- One of two rails that guide a gripper's jaws; this one takes the play out of the guide by moving up to 0.3 mm toward them.
- Datum: middle of the gripper body's front face. y runs from the jaws' mid-plane toward this rail, x along it, z forward.
- Body: 70 mm long in x, edge at y 12.5. M2 threads at y 9, x ±6, ±17.5 and ±29. In its side are four M3 button screws at z −2.1, with heads 5.7 mm across.
- Rollers, 2 mm in diameter and length, in two rows at right angles. Their tracks on this rail meet at y 4.3, z 2, pointing at the jaws.
- A steel block 4.96 mm wide sits across the middle, held by an M2 screw at y 9. A washer with an M2 screw at each end, y 6.7, z 2, keeps the roller cages in.
- Load: each jaw tips against it with 2.7 Nm.
- Yearly need: 40. Dry, greased.

The rail is a hard track and an adjuster at once. I mill it from 16MnCr5 flat bar, 70 mm long and 4 thick, then case harden and grind the V. The V's point is cut flat at y 4.7.

The button heads reach 0.75 mm over its edge, so they can push it. To give them something to push, the rail stands 0.3 mm past the body's edge, at y 12.8. Tightening the screws drives it in until the rollers have no play. The six fixing holes are 2.6 mm for M2 screws, which allows the same 0.3 mm. Once set, these screws clamp it, so there are no dowels.

A slot 5 mm wide and 1.5 deep crosses the middle and takes the block's side load off its screw. The M2 thread for that screw goes right through. Each end has an M2 thread 3.3 mm deep for its washer.

The part in build123d (millimetres):

```python
"""Adjusting gib. x and y are the brief's; z starts 64 mm further back, so the body's front face is at z = 64."""

from build123d import *

PITCH = {2: 0.4, 3: 0.5, 4: 0.7, 5: 0.8}
CLEARANCE = {2: 2.2, 3: 3.4, 4: 4.5, 5: 5.5}
HEAD_W = 70
HEAD_T = 25
BODY_FRONT = 64
GIB_T = 4
GIB_SCREW_Y = 9
GIB_FRONT, GUIDE_Z = BODY_FRONT + GIB_T, BODY_FRONT + GIB_T / 2
GIB_SCREW_X, GIB_MIDDLE_X, GIB_DOWEL = (-29, -6, 6, 29), (-17.5, 17.5), 2.5
GIB_END_Y, GIB_END_THREAD = 6.7, 3.3
GIB_PROUD, GIB_SLACK_HOLE = 0.3, 2.6  # the adjusting gib stands out, so that the preload screws' heads can push it in by as much
GIB_APEX = 4.3
GIB_NOSE = 4.7
STOP_W = 5
STOP_SINK = 1.5
FRONT = (0, 0, 1)
UNDER_TOP = (Align.CENTER, Align.CENTER, Align.MAX)


def at_z(points, z):
    return [(x, y, z) for x, y in points]


def facing(points, way):
    """Places on a face that looks along way."""
    return [Plane(point, z_dir=way).location for point in points]


GIB_DOWELS = [(x, GIB_SCREW_Y) for x in GIB_MIDDLE_X]


def tap_drill(d):
    return round(d - PITCH[d], 2)


def drill_depth(d, thread):
    return thread + 1.5 * PITCH[d] + 0.05


def holes(points, way, d, depth):
    """Plain holes, sunk into a face that looks along way."""
    with Locations(*facing(points, way)):
        Cylinder(d / 2, depth, align=UNDER_TOP, mode=Mode.SUBTRACT)


def tapped_holes(points, way, d, thread):
    holes(points, way, d, thread)
    holes(points, way, tap_drill(d), drill_depth(d, thread))


def vee(apex, start, end):
    """The corners (y, z) of a square V that opens toward +Y, between two heights."""
    return [(y, GUIDE_Z + side * (y - apex)) for y, side in ((end, -1), (start, -1), (start, 1), (end, 1))]


GIB_V = vee(GIB_APEX, GIB_NOSE, GIB_APEX + GIB_T / 2)


def gib_sizes(dowelled):
    """Its outer face and its screws' holes."""
    return (HEAD_T / 2, CLEARANCE[2]) if dowelled else (HEAD_T / 2 + GIB_PROUD, GIB_SLACK_HOLE)


dowelled = False

outer, hole = gib_sizes(dowelled)
with BuildPart() as bar:
    with BuildSketch(Plane.YZ):
        Polygon(*GIB_V, (outer, GIB_FRONT), (outer, BODY_FRONT), align=None)
    extrude(amount=HEAD_W / 2, both=True)
    with Locations((0, GIB_SCREW_Y, GIB_FRONT)):
        Box(STOP_W, HEAD_T, STOP_SINK, align=UNDER_TOP, mode=Mode.SUBTRACT)
    holes([(0, GIB_SCREW_Y, GIB_FRONT)], FRONT, 2, GIB_T)
    holes([(x, GIB_SCREW_Y, GIB_FRONT) for x in GIB_SCREW_X], FRONT, hole, GIB_T)
    holes(at_z(GIB_DOWELS, GIB_FRONT), FRONT, GIB_DOWEL if dowelled else hole, GIB_T)
    for side in (1, -1):
        tapped_holes([(side * HEAD_W / 2, GIB_END_Y, GUIDE_Z)], (side, 0, 0), 2, GIB_END_THREAD)

result = bar.part
```
